- A steel channel holds down a pair of battery blocks in a vehicle. This part goes between channel and blocks.
- Each block weighs 16 kg and is 151 mm long; the two stand in line, 10 mm apart.
- The channel runs over both. Its flat underside is 28 mm wide.
- It is bolted tight on solid pillars, which leave 7 mm above the blocks' nominal height. Blocks vary by a millimetre or so.
- Hold-down force: about three times the pair's weight, to stop them hopping on rough ground.
- The plastic lids must not crack. Acid traces and damp are possible.
- 400 a year.

Two blocks weigh 314 N, so the pad should press with about 0.9 kN, and go on doing so when one block is a little taller. That calls for a soft spring with some travel, not a hard strip.

Firm closed-cell EPDM foam, 10 mm thick, is squeezed by 3 mm in the 7 mm gap. Over 302 x 28 mm of contact, 0.9 kN is about 0.11 MPa, which a firm grade gives at 30 %. A millimetre of difference in height changes the squeeze by a third but never frees a block. A thinner pad would swing much more.

It is one plain strip, 312 x 28 mm: as long as both blocks with their gap, and as wide as the flat of the channel, so no edge hangs over the bends. It is cut from sheet and glued to the channel.

CAD program (build123d, mm):

```python
"""Battery pad."""

from functools import cache
from build123d import *

BATTERY = (151, 223, 176)  # 12 V 58 Ah traction block
BATTERY_GAP = 10
CLAMP_W = 40
CLAMP_T = 3
CLAMP_PAD_T = 10
LOW = (Align.CENTER, Align.CENTER, Align.MIN)


@cache
def make_battery_pad():
    """Squeezed by 30 %, it puts 0.9 kN on two blocks, three times their weight."""
    with BuildPart() as pad:
        Box(2 * BATTERY[0] + BATTERY_GAP, CLAMP_W - 4 * CLAMP_T, CLAMP_PAD_T, align=LOW)
    return pad.part


result = make_battery_pad()
```
